- Top cover of a pallet shuttle, between two lifting bars. It keeps dirt and fingers out and comes off for service. It isn't a step.
- Datum: centre of its underside.
- Bars: inner edges at ±286 across, rising 40 beside the deck. The deck's top must not stand above the lowered bars, 2 over the datum.
- It rests on props at 127 left and 71 right of the middle, at −125, +35 and +195 along, and on four more at ±251 across, ±172 along.
- At each end a 3 mm strip is welded under it. Eight M4 screws with heads 7.6 wide bear on the strips, at ±47 across, ±420 and ±441 along.
- End covers lie 9 below the datum, from 437 to 472 along.
- Colour: orange. 200 a year.

Only 2 mm of height is free above the supports, so the deck is 2 mm DC01 sheet, laser-cut and bent. It measures 568 × 940 mm, which leaves 2 mm beside each bar.

A flat sheet of this size would flutter between its props. All four edges are therefore bent down, 10.5 mm deep from the top. They stiffen the sheet, close the gap to the end covers to 0.5 mm, and leave no sharp edge upward. The lips stop short at the corners, so the four bends don't meet and no corner needs welding.

The eight screw holes are 9 mm wide, larger than the heads. The heads pass through the sheet, clamp on the strips below and end about level with the top. Powder coating gives the orange.

The model, in FreeCAD:

```python
"""Deck. X runs across and Y along. The origin is the centre of its top, 2 above the brief's datum."""

import math
import FreeCAD as App
import Part
from FreeCAD import Vector

SHEET, BEND_R = 2, 2
DECK_W, DECK_L, DECK_LIP = 568, 940, 10.5
DECK_SCREWS, DECK_HOLE = [(x, y) for x in (-47, 47) for y in (420, 441)], 9
Z = Vector(0, 0, 1)


def setback(angle, t=SHEET, r=BEND_R):
    return (r + t) * math.tan(math.radians(angle / 2))


def bent_lip(out, half, t=SHEET, r=BEND_R):
    """A bend toward -z and the lip beyond it, on the +y edge of the sheet at y = out."""
    centre = Vector(-half, out, -r - t)
    diagonal = Vector(0, math.sqrt(0.5), math.sqrt(0.5))
    top, bottom = Vector(-half, out, 0), Vector(-half, out, -t)
    outer, inner = centre + Vector(0, r + t, 0), centre + Vector(0, r, 0)
    outer_end = Vector(-half, outer.y, -DECK_LIP)
    inner_end = Vector(-half, inner.y, -DECK_LIP)
    profile = Part.Wire([
        Part.Arc(top, centre + diagonal * (r + t), outer).toShape(),
        Part.LineSegment(outer, outer_end).toShape(),
        Part.LineSegment(outer_end, inner_end).toShape(),
        Part.LineSegment(inner_end, inner).toShape(),
        Part.Arc(inner, centre + diagonal * r, bottom).toShape(),
        Part.LineSegment(bottom, top).toShape(),
    ])
    return Part.Face(profile).extrude(Vector(2 * half, 0, 0))


back, relief = setback(90), 1
half_w, half_l = DECK_W / 2 - back, DECK_L / 2 - back

deck = Part.makeBox(2 * half_w, 2 * half_l, SHEET, Vector(-half_w, -half_l, -SHEET))
holes = [Part.makeCylinder(DECK_HOLE / 2, SHEET + 2, Vector(x, s * y, -SHEET - 1))
         for x, y in DECK_SCREWS for s in (-1, 1)]
deck = deck.cut(holes)

lips = []
for turn, out, half in ((0, half_l, half_w), (180, half_l, half_w), (90, half_w, half_l), (270, half_w, half_l)):
    lips.append(bent_lip(out, half - relief).rotated(Vector(0, 0, 0), Z, turn))

result = deck.multiFuse(lips).removeSplitter()
Part.show(result)
```
